Design the upper half of a split clamp that holds a drone's rotor arm in its hub. The arm is a thin-walled aluminium tube, 18 mm in diameter. Take its axis as datum.

The lower half is 32 mm wide and 6 mm long along the tube, and its top face lies 0.15 mm below the axis. Two M3 studs rise from it, 13 mm to each side. Above, the hub's upper plate has its underside 13 mm over the axis and rests on 5 mm high nuts, 5.5 mm across flats, which run on the studs and tighten your part. There is room for 22 mm to each side.

At full throttle the tube pushes up with 122 N. The nuts get only 0.25 N m, to spare the tube, and the grip must not depend on the upper plate. Use is outdoors in damp air. We need 480 a year.

The clamp has to squeeze the tube on its own, so the two halves must never meet. I cut its lower face 0.15 mm above the axis, which leaves an open slit of 0.3 mm.

The shoulders end 8 mm above the axis. A 5 mm nut on them then comes level with the hub plate at 13 mm. Between the shoulders a crown of 11.5 mm radius leaves 2.5 mm of metal over the tube and 1.5 mm of air under the plate. Fillets of 2 mm join crown and shoulders.

At 0.25 N m each nut pulls about 0.25 / (0.2 × 0.003) = 417 N. Two give over 800 N against the 122 N lift.

The part is 32 mm wide and 6 mm thick, to match the lower half. Its whole outline lies in one plane, so it is profiled from 6061-T6 plate. The two 3.4 mm stud holes are then drilled crosswise in a jig. Anodising protects it from damp.

The part in CadQuery (millimetres):

```python
"""Arm clamp. Upper half. Pillar nuts draw it down on the tube, and the slit stays open.
They are tightened to 0.25 N m, and the lock nuts that hold the hub's upper plate down on them to 0.25 N m over their running torque."""

import cadquery as cq

M3_CLEAR = 3.4
ARM_D = 18
HUB_GAP = 26
CLAMP_W = 32
CLAMP_T = 6
CLAMP_BOLTS = 26
CLAMP_SLIT, CLAMP_CROWN, CLAMP_BLEND, PILLAR_L = 0.3, 11.5, 2, 5

bore = cq.Workplane("XY").circle(ARM_D / 2).extrude(CLAMP_T)
lower_half = (
    cq.Workplane("XY")
    .box(CLAMP_W, HUB_GAP, CLAMP_T, centered=(True, False, False))
    .translate((0, CLAMP_SLIT / 2 - HUB_GAP, 0))
)
holes = (
    cq.Workplane("XZ")
    .pushPoints([(-CLAMP_BOLTS / 2, CLAMP_T / 2), (CLAMP_BOLTS / 2, CLAMP_T / 2)])
    .circle(M3_CLEAR / 2)
    .extrude(-HUB_GAP)
)

clamp = (
    cq.Workplane("XY")
    .rect(CLAMP_W, HUB_GAP - 2 * PILLAR_L)
    .extrude(CLAMP_T)
    .union(cq.Workplane("XY").circle(CLAMP_CROWN).extrude(CLAMP_T))
    .edges("|Z")
    .filter(lambda e: abs(e.Center().x) < CLAMP_CROWN)
    .fillet(CLAMP_BLEND)
    .cut(bore)
    .cut(lower_half)
    .cut(holes)
)

result = clamp
```
